- 500 a year are needed of the wearing piece in the tip of a small aluminium centrifuge rotor. A brake pin rubs on it to stop the rotor.
- **Socket, measured from the tip's face:** 7 H7 bore, 7 mm deep, with a flat floor. The corner radius at the floor is 0.2 mm, and the mouth has a 0.2 mm chamfer.
- **Brake pin:** on the axis, with a 90° conical head. It rises from below and bears at the mouth of a 4 mm hole.
- **Stand:** between runs, a domed post 3.7 mm across enters the same hole by 2 mm.
- Nothing may stand proud of the tip.
- **Duty:** up to 92,000 rpm, at 2 to 40 °C. The braking torque is about 1 N·mm, and the pin also pushes upwards.
- The laboratory replaces the piece once or twice a year, from the tip side, without harming the socket.

PTFE slides on the pin with little friction and spares the aluminium. Adhesive holds poorly on it, so a press fit carries the small braking torque. The outside is 7.1 mm (0/−0.03), which is 0.055 to 0.1 mm tight in the socket. At 2 °C perhaps 0.015 mm of that remains, so the cold fit needs a test.

The length is 6.7 mm (±0.05), 0.3 mm less than the socket's depth, and the floor takes the pin's thrust. PTFE nearly keeps its volume, so squeezing the outside from 7.1 to 7 mm lengthens the piece by about 0.08 mm, and warming to 40 °C adds some 0.03 mm. A piece of 6.9 mm could then stand about 0.01 mm proud of the tip, and more with the errors of length and depth. At 6.7 mm it stays about 0.19 mm inside; the longest piece allowed still leaves 0.14 mm for the error of the socket's depth. Chamfers of 0.3 mm lead it in and clear the 0.2 mm corner radius.

The 4 mm bore goes right through, with a 0.5 mm, 45° seat for the pin's cone. An M5 screw can bite in this bore and jack the worn piece out against the floor. A 3.5 mm acetal disc, 1 mm thick, goes down the bore first and keeps the screw's end from scoring the aluminium.

It is turned from rod and parted off. Both ends are alike, so either may go in first.

CAD program (FreeCAD, mm):

```python
"""Brake bushing. Alike at both ends, so that it goes in either way.

Z = 0 is its lower end; the tip's face lies at Z = -0.3.
"""

import FreeCAD as App
import Part
from FreeCAD import Vector

SOCKET_D, SOCKET_DEPTH = 7, 7
BUSHING_L = SOCKET_DEPTH - 0.3  # the press fit and warmth lengthen it by about 0.11, and it must not stand proud
BUSHING_PRESS, LEAD_IN = 0.1, 0.3  # meant to stay tight at 2 °C, which needs a test
BUSHING_BORE, BRAKE_SEAT = 4, 0.5
BUSHING_D = SOCKET_D + BUSHING_PRESS

bushing = Part.makeCylinder(BUSHING_D / 2, BUSHING_L)
rims = [e for e in bushing.Edges if isinstance(e.Curve, Part.Circle)]
bushing = bushing.makeChamfer(LEAD_IN, rims)

bushing = bushing.cut(Part.makeCylinder(BUSHING_BORE / 2, BUSHING_L + 2, Vector(0, 0, -1)))
bore_rims = [
    e for e in bushing.Edges
    if isinstance(e.Curve, Part.Circle) and abs(e.Curve.Radius - BUSHING_BORE / 2) < 1e-6
]
bushing = bushing.makeChamfer(BRAKE_SEAT, bore_rims)

result = bushing
Part.show(result)
```
